The removable front cover of a spraying drone has to keep wash water and pesticide mist out of the flight electronics to IP67, and this seal closes the joint between its rim and the flat tray beneath. With x to the right and y forward from the craft's middle, the right half of the joint's outer edge runs through (116, 154), (186, 129), (192, 151), (176, 237), (121, 283) and (0, 297) mm, with corner radii of 20, 8, 20, 20, 14 and 900 mm, and the left half mirrors it, closing straight across the back. Screw towers inside hold the cover's 2.2 mm rim 2 mm above the tray, a lip on the tray stands 4.2 mm inside the edge, and the cover comes off for service; 2,000 a year.

The screws stop the cover at a fixed 2 mm gap, so the seal needs a soft material that fills it without pushing the rim up between screws. Closed-cell EPDM foam does this and does not soak up water.

I make it 3 mm thick. The gap squeezes it by a third, which leaves some spring to follow an uneven rim.

The band is 4 mm wide. It covers the 2.2 mm rim with room for misplacement and stays 0.2 mm clear of the lip, which locates it during assembly.

Cut as one closed ring on a steel-rule die, it has no butt joint where water could creep in. No screw passes through the band, so it needs no holes.

The part in CadQuery (millimetres):

```python
"""Front gasket."""

import math
import cadquery as cq

GASKET_T = 3
GASKET_W = 4
FRONT_HALF = [(116, 154, 20), (186, 129, 8), (192, 151, 20), (176, 237, 20), (121, 283, 14), (0, 297, 900)]


def both_sides(half):
    """An anticlockwise outline from its right half."""
    return [*half, *[(-x, *rest) for x, *rest in reversed(half) if x]]


def outline(points):
    """A closed wire through rounded corners (x, y, radius)."""
    spots = [cq.Vector(x, y) for x, y, _ in points]
    ends = []
    for k, (_, _, radius) in enumerate(points):
        before = (spots[k] - spots[k - 1]).normalized()
        after = (spots[(k + 1) % len(spots)] - spots[k]).normalized()
        reach = radius * math.tan(before.getAngle(after) / 2)
        ends.append((spots[k] - before * reach, spots[k] + after * reach))

    wire = cq.Workplane("XY").moveTo(ends[-1][1].x, ends[-1][1].y)
    for start, end in ends:
        wire = wire.lineTo(start.x, start.y).tangentArcPoint((end.x, end.y), relative=False)
    return wire.close()


FRONT_PLAN = both_sides(FRONT_HALF)

seal = outline(FRONT_PLAN).extrude(GASKET_T)
seal = seal.cut(outline(FRONT_PLAN).offset2D(-GASKET_W).extrude(GASKET_T))

result = seal
```
